The front half of a metal arm cuff needs a lining, for comfort against a sleeved upper arm.

Inside, the cuff is a U, 40 mm wide: a half circle of 46.4 mm radius that runs on into two straight legs of 22.5 mm. Taking the metal's inner face as datum, the tips of its screws end up to 1 mm short of it, so their holes are open toward the arm. At least 86 mm must stay free between the two lined legs.

The arm normally rests on it with 35 N, and now and then with 170 N. It has to stay put when the arm slides out. Make it for 4 cuffs a year.

The free height allows up to 3.4 mm a side. I take 2 mm of foam, which leaves 88.8 mm between the legs. 170 N, spread over roughly 80 × 40 mm, is about 0.05 MPa. That would squash soft cushion foam flat, so I take closed-cell polyethylene foam of about 45 kg/m³, which gives by roughly a quarter under it and can be shaped warm.

It is one strip, 40 mm wide and about 188 mm long, running from end to end of the U. With no joints or cut-outs it covers every screw hole, so the arm never touches a thread, and no edge lies in the arm's way except at the two ends.

Flat foam forced into a curve this tight would pull away from the metal in the middle. So the strip is cut flat, then shaped warm over a form to the cuff's own U, with a 44.4 mm inside radius. It then lies in the cuff without stress, and glue over its whole back holds it when an arm drags along it. Most glues peel off polyethylene, so this is a contact adhesive sold for polyethylene foam, spread on both foam and metal.

The part in FreeCAD (millimetres):

```python
"""Cuff pad."""

import FreeCAD as App
import Part
from FreeCAD import Vector

HINGE_GAP = 2.5
SHEET_T = 3
END_PLATE_L = 158
RAIL_H = 24
RAIL_Z = END_PLATE_L / 2 - RAIL_H / 2
LOWER_Z = -75
CUFF_W = 40
CUFF_T = 4
PAD_T = 2
CUFF_NOSE = 6
CUFF_HINGE_X = -19
CUFF_PLAY = 0.8
PLATE_GAP = 4
UPPER_Z = RAIL_Z - RAIL_H / 2 - PLATE_GAP - SHEET_T / 2
UNDER_Z = LOWER_Z + SHEET_T + PLATE_GAP + SHEET_T / 2
POST_L = UPPER_Z - UNDER_Z - SHEET_T
SLEEVE_FLANGE_T = 5.7
CUFF_H = POST_L - 2 * SLEEVE_FLANGE_T - CUFF_PLAY

CUFF_START = CUFF_HINGE_X + HINGE_GAP
CUFF_FLAT = CUFF_NOSE - CUFF_START
PAD_R = CUFF_H / 2 - CUFF_T - PAD_T


def half_oval(start, flat, radius):
    """A solid half oval, flat toward -x and round toward +x."""
    y = -CUFF_W / 2
    a = Vector(start, y, -radius)
    b = Vector(start + flat, y, -radius)
    nose = Vector(start + flat + radius, y, 0)
    c = Vector(start + flat, y, radius)
    d = Vector(start, y, radius)
    outline = Part.Wire([
        Part.LineSegment(a, b).toShape(),
        Part.Arc(b, nose, c).toShape(),
        Part.LineSegment(c, d).toShape(),
        Part.LineSegment(d, a).toShape(),
    ])
    return Part.Face(outline).extrude(Vector(0, CUFF_W, 0))


flat = CUFF_FLAT

foam = half_oval(0, flat, PAD_R + PAD_T).cut(half_oval(0, flat, PAD_R))

result = foam
Part.show(result)
```
